Body of a three-jaw air gripper, 1,000 a year. Datum: seat z = 0, gripper axis, one jaw on +X.

Seat: M5 threads on a 54.5 circle at 60, 180 and 300°; air at radius 26.5, ±19°, one feed for each side of the piston: +19° leads under it and opens the jaws, −19° leads above it and shuts them; 4 mm dowels on radius 27, at 0° and at 135° or −135°, as two mirrored seats take the same gripper. A neighbour limits the radius to 37.

Inside: a 40 mm piston, z 12 to 21 when shut, with a 20 mm boss to z 22, rises 5. Its 14 mm stem carries a three-armed wedge, arms 9.6 wide, radius 22, from z 33 up. A 42 mm cover closes the rear up to z 8.5, held by a circlip.

Jaws: neck 9.92 wide, foot 17.2 x 7.92 on z 38, 5 mm radial travel, 220 N each. A 34 mm plate, 2.5 thick, closes the front at z 52, held by three M3 screws on a 25 circle at 60, 180 and 300°.

T-slot switches of 6.2 mm must read the piston. 6 bar, coolant, chips.

Sliding guides and a cylinder in one light piece call for strong aluminium with a hard skin: 7075-T6, turned in two chuckings, milled, hard anodised, with the bores polished for the seals.

It is 64 across and 52 high. A wall 5.5 mm thick divides the cylinder from the wedge's pocket; it holds the stem's seal and stops the piston after 5 mm. Three T-slots guide the jaws under 6 mm of roof, 3.5 mm where the front plate is let in, with the roof's edges chamfered 0.4 to clear the corner a grinding wheel leaves on the jaw.

The long M5 screws go in from the front between the jaws. Beside two of them lie four switch grooves, their floors 5 mm from the cylinder.

Air comes up the wall in two 2.5 mm holes and breaks into the cylinder's ends through shallow scallops. The seat has one dowel hole and two slots, so one body fits both seats. Two M5 side ports also reach the chambers and are plugged when unused.

CAD program (FreeCAD, mm):

```python
"""Gripper body."""

import math

import FreeCAD as App
import Part
from FreeCAD import Vector

CORE = {3: 2.5, 4: 3.3, 5: 4.2, 6: 5, 8: 6.8, 10: 8.5, 14: 12.5}
CLEAR = {3: 3.4, 4: 4.5, 5: 5.5, 6: 6.4, 10: 10.5}
REAM_STOCK = 0.2
POINT = 140  # carbide drills
LEAD = 0.3  # lead-in of small holes
EDGE = 0.5  # chamfer of edges, and lead-in of seats
SLIP = 0.03  # play of a dowel across its slot
SEAL_RAMP = 20  # degrees: the ramps that the cover's seal is pushed over
DOWEL = (4, 5.5, 6.3)  # an H7 hole, its depth, the depth of the drill before it
DOWEL_FLOAT = 1  # a pair of dowels meets a hole and a slot, this much longer than wide, that points at the hole
PORT = (5, 5.5, 7)  # M5 air port: metric thread, its depth, the core drill's depth
SEAL_GROOVE_W = 2  # for a cord of 1.5
GRIPPER_D, GRIPPER_H, GRIPPER_CHAMFER = 64, 52, (3, 2)
BOLT_PCD, BOLT_NOTCH_W, BOLT_SEAT, BOLT_ANGLE = 54.5, 10, 42, 60
GROOVE_W, GROOVE_FLOOR, GROOVE_SPLAY = 6.5, 25, 21  # either side of two of the screws
GROOVE_MOUTH, GROOVE_H = 5.3, 5.5  # the usual T-slot for cylinder switches (type 8): a switch of 6.2 mm slides in, and its screw jacks it against the lips
GROOVE_ANGLES = [side * BOLT_ANGLE + way * GROOVE_SPLAY for side in (1, -1) for way in (1, -1)]
PORT_SPLAY, SPOT_D, SPOT_FLOOR = 22, 12, 30.5
FRONT_PORT, REAR_PORT = (180 - PORT_SPLAY, 30.5), (180 + PORT_SPLAY, 10)  # angle and height
PORT_DRILL = 2.5
PORT_END = 16
PORT_DROP_R = 17
PORT_DROP_D = 3
CYLINDER, CEILING = 40, 27
COVER_BORE = 42
COVER_SHOULDER = 8.5
COVER_RAMP = 0.4  # a side, for a squeeze of 0.3: the cover's seal is led in at the mouth and again behind the circlip's groove, over rounded edges (ISO 3601-2)
MOUTH_D, MOUTH_END, CYLINDER_START = 41.1, 11.5, 13  # the piston's seal passes the air holes free, then a 20 degree lead-in
RING_GROOVE = 44.5
RING_AT = 2
RING_SLOT = 1.85
STEM_BORE = 14
STEM_GROOVE_D = 16.55
STEM_GROOVE_AT = 28.7
HUB_POCKET, POCKET_FLOOR, POCKET_END, POCKET_R = 18, 32.5, 26, 4  # room for the wedge
SLOT_W, FOOT_SLOT_W, SLOT_FLOOR, SLOT_ROOF = 10, 17.5, 38, 46
ROOF_CHAMFER = 0.4  # clears the corner that the wheel leaves between a jaw's neck and shoulder
FEED_R, FEED_SPLAY, FEED_D = 26.5, 19, 2.5  # air comes up the wall from the seat
SCALLOP_D, SCALLOP_R, SCALLOP_SPLAY, SCALLOP_H = 18, 17.5, 12, 2  # and breaks into the cylinder's ends
FEEDS = {1: COVER_SHOULDER, -1: CEILING - SCALLOP_H}  # by side: the underside of its scallop
SEAT_DOWEL_R, SEAT_DOWEL_ANGLE = 27, 135  # one dowel between the feeds and one off the screws' pattern: a gripper goes on one way only
CENTRE_D = 34
CENTRE_T = 2.5
CENTRE_PLAY = 0.3
CENTRE_PCD = 25
CENTRE_TAP = (3, 6.3, 7.3)
COVER_BACK = RING_AT + RING_SLOT
SIDES = (1, -1)
ORIGIN, UP, DOWN = Vector(0, 0, 0), Vector(0, 0, 1), Vector(0, 0, -1)


def polar(r, angle):
    return r * math.cos(math.radians(angle)), r * math.sin(math.radians(angle))


def ramp_length(rise):
    return rise / math.tan(math.radians(SEAL_RAMP))


BOLTS = [polar(BOLT_PCD / 2, BOLT_ANGLE + 120 * k) for k in range(3)]
CENTRE_SCREWS = [polar(CENTRE_PCD / 2, BOLT_ANGLE + 120 * k) for k in range(3)]
GRIPPER_DOWELS = [polar(SEAT_DOWEL_R, side * SEAT_DOWEL_ANGLE) for side in (0, *SIDES)]


def facing(origin, normal):
    """The place of a hole or screw in a face with that outward normal."""
    return App.Placement(Vector(*origin), App.Rotation(UP, normal))


def pointing(origin, target):
    """The place of a slot in the underside, with X toward the target."""
    angle = math.degrees(math.atan2(target[1] - origin[1], target[0] - origin[0]))
    turn = App.Rotation(UP, angle) * App.Rotation(Vector(1, 0, 0), 180)
    return App.Placement(Vector(origin[0], origin[1], 0), turn)


def radial(angle, r, z):
    return facing((*polar(r, angle), z), Vector(*polar(1, angle), 0))


def broken(*corners):
    """An outline of square corners; a third number chamfers that corner."""
    points = []
    for k, corner in enumerate(corners):
        here = Vector(corner[0], corner[1], 0)
        if len(corner) == 2:
            points.append(corner)
            continue
        for other in (corners[k - 1], corners[(k + 1) % len(corners)]):
            end = here + (Vector(other[0], other[1], 0) - here).normalize() * corner[2]
            points.append((end.x, end.y))
    return points


def section(*corners):
    """The half section of a round piece, as radius and height."""
    points = [Vector(r, 0, z) for r, z in broken(*corners)]
    return Part.Face(Part.makePolygon(points + points[:1]))


def slot_face(length, width):
    """A slot along X, with that length between the centres of its ends."""
    a, r = length / 2, width / 2
    return Part.Face(Part.Wire([
        Part.LineSegment(Vector(-a, -r, 0), Vector(a, -r, 0)).toShape(),
        Part.Arc(Vector(a, -r, 0), Vector(a + r, 0, 0), Vector(a, r, 0)).toShape(),
        Part.LineSegment(Vector(a, r, 0), Vector(-a, r, 0)).toShape(),
        Part.Arc(Vector(-a, r, 0), Vector(-a - r, 0, 0), Vector(-a, -r, 0)).toShape(),
    ]))


def bore(*steps, lead=0, point=180):
    """A hole down from the origin, in steps of (diameter, depth), with a lead-in and the last drill's point."""
    outline, depth = [(0, 0), (steps[0][0] / 2 + lead, 0)], lead
    for d, end in steps:
        outline += [(d / 2, -depth), (d / 2, -end)]
        depth = end
    tip = steps[-1][0] / 2 / math.tan(math.radians(point / 2)) if point < 180 else 0
    outline.append((0, -depth - tip))
    return section(*dict.fromkeys(outline)).revolve(ORIGIN, UP, 360)


def tapped(d, depth, drilled):
    return bore((d, depth), (CORE[d], drilled), lead=LEAD, point=POINT)


def reamed(d, depth, drilled):
    return bore((d, depth), (d - REAM_STOCK, drilled), lead=LEAD, point=POINT)


def slotted(d, depth):
    """A dowel's slot down from the origin, with a lead-in: its flanks locate, and along X the dowel is free."""
    mouth = slot_face(DOWEL_FLOAT, d + SLIP + 2 * LEAD).extrude(Vector(0, 0, 2 * LEAD))
    mouth = mouth.translated(Vector(0, 0, -LEAD))
    mouth = mouth.makeChamfer(LEAD, [e for e in mouth.Edges if e.CenterOfMass.z < -LEAD / 2])
    return mouth.fuse(slot_face(DOWEL_FLOAT, d + SLIP).extrude(Vector(0, 0, -depth))).removeSplitter()


def placed(shape, placement):
    return shape.transformed(placement.toMatrix())


GRIPPER_OUTSIDE = [(GRIPPER_D / 2, 0, LEAD), (GRIPPER_D / 2, GRIPPER_H - GRIPPER_CHAMFER[1]), (GRIPPER_D / 2 - GRIPPER_CHAMFER[0], GRIPPER_H)]
GRIPPER_FRONT = [(CENTRE_D / 2 + CENTRE_PLAY, GRIPPER_H), (CENTRE_D / 2 + CENTRE_PLAY, GRIPPER_H - CENTRE_T), (HUB_POCKET / 2, GRIPPER_H - CENTRE_T), (HUB_POCKET / 2, POCKET_FLOOR), (STEM_BORE / 2, POCKET_FLOOR, EDGE)]
GRIPPER_REAR = [(STEM_BORE / 2, CEILING), (CYLINDER / 2, CEILING), (CYLINDER / 2, CYLINDER_START), (MOUTH_D / 2, MOUTH_END), (MOUTH_D / 2, COVER_SHOULDER),
                (COVER_BORE / 2, COVER_SHOULDER), (COVER_BORE / 2, ramp_length(COVER_RAMP)), (COVER_BORE / 2 + COVER_RAMP, 0)]

body = section(*GRIPPER_OUTSIDE, *GRIPPER_FRONT, *GRIPPER_REAR).revolve(ORIGIN, UP, 360)
cuts = []

# grooves for the circlip and the stem seal
for d, z, width in ((RING_GROOVE, RING_AT, RING_SLOT), (STEM_GROOVE_D, STEM_GROOVE_AT, SEAL_GROOVE_W)):
    cuts.append(Part.makeCylinder(d / 2, width, Vector(0, 0, z)))

# from the circlip's groove into the cover's seat
cuts.append(Part.makeCone(COVER_BORE / 2 + COVER_RAMP, COVER_BORE / 2, ramp_length(COVER_RAMP), Vector(0, 0, COVER_BACK)))

# three T-slots; both edges of each slot's roof are chamfered
half = [(FOOT_SLOT_W / 2, SLOT_FLOOR), (FOOT_SLOT_W / 2, SLOT_ROOF), (SLOT_W / 2 + ROOF_CHAMFER, SLOT_ROOF),
        (SLOT_W / 2, SLOT_ROOF + ROOF_CHAMFER), (SLOT_W / 2, GRIPPER_H)]
points = [Vector(0, y, z) for y, z in half] + [Vector(0, -y, z) for y, z in reversed(half)]
jaw_slot = Part.Face(Part.makePolygon(points + points[:1])).extrude(Vector(GRIPPER_D, 0, 0))
cuts += [jaw_slot.rotated(ORIGIN, UP, 120 * k) for k in range(3)]

# the wedge's arms go down between the guides
pocket = Part.makeBox(POCKET_END, SLOT_W, SLOT_FLOOR - POCKET_FLOOR, Vector(0, -SLOT_W / 2, POCKET_FLOOR))
pocket = pocket.makeFillet(POCKET_R, [e for e in pocket.Edges if e.CenterOfMass.x > POCKET_END - 0.01
                                      and abs(e.CenterOfMass.y) > SLOT_W / 2 - 0.01])
cuts += [pocket.rotated(ORIGIN, UP, 120 * k) for k in range(3)]

# four T-slots for switches
for angle in GROOVE_ANGLES:
    for length, width in ((GROOVE_H, GROOVE_W), (GRIPPER_D / 2, GROOVE_MOUTH)):
        groove = Part.makeBox(length, width, GRIPPER_H, Vector(GROOVE_FLOOR, -width / 2, 0))
        cuts.append(groove.rotated(ORIGIN, UP, angle))

# notches for the screw heads
notch = slot_face(BOLT_NOTCH_W, BOLT_NOTCH_W).extrude(Vector(0, 0, GRIPPER_H - BOLT_SEAT))
notch = notch.translated(Vector((BOLT_PCD + BOLT_NOTCH_W) / 2, 0, BOLT_SEAT))
cuts += [notch.rotated(ORIGIN, UP, BOLT_ANGLE + 120 * k) for k in range(3)]

for x, y in BOLTS:
    cuts.append(Part.makeCylinder(CLEAR[5] / 2, BOLT_SEAT, Vector(x, y, 0)))
for x, y in CENTRE_SCREWS:
    cuts.append(tapped(*CENTRE_TAP).translated(Vector(x, y, GRIPPER_H - CENTRE_T)))

# M5 side ports
for angle, z in (FRONT_PORT, REAR_PORT):
    drilling = bore((SPOT_D, GRIPPER_D / 2 - SPOT_FLOOR), (PORT_DRILL, GRIPPER_D / 2 - PORT_END), point=POINT)
    cuts.append(placed(drilling, radial(angle, GRIPPER_D / 2, z)))
    cuts.append(placed(tapped(*PORT), radial(angle, SPOT_FLOOR, z)))
drop = bore((PORT_DROP_D, FRONT_PORT[1] - CEILING), point=POINT)
cuts.append(placed(drop, facing((*polar(PORT_DROP_R, FRONT_PORT[0]), CEILING), DOWN)))

for side, z in FEEDS.items():
    feed = bore((FEED_D, z + SCALLOP_H), point=POINT)
    cuts.append(placed(feed, facing((*polar(FEED_R, side * FEED_SPLAY), 0), DOWN)))
    cuts.append(Part.makeCylinder(SCALLOP_D / 2, SCALLOP_H, Vector(*polar(SCALLOP_R, side * SCALLOP_SPLAY), z)))

hole, *slots = GRIPPER_DOWELS  # each seat uses the hole and one of the slots
cuts.append(placed(reamed(*DOWEL), facing((*hole, 0), DOWN)))
for slot in slots:
    cuts.append(placed(slotted(*DOWEL[:2]), pointing(slot, hole)))

for tool in cuts:
    body = body.cut(tool)

result = body.removeSplitter()
Part.show(result)
```
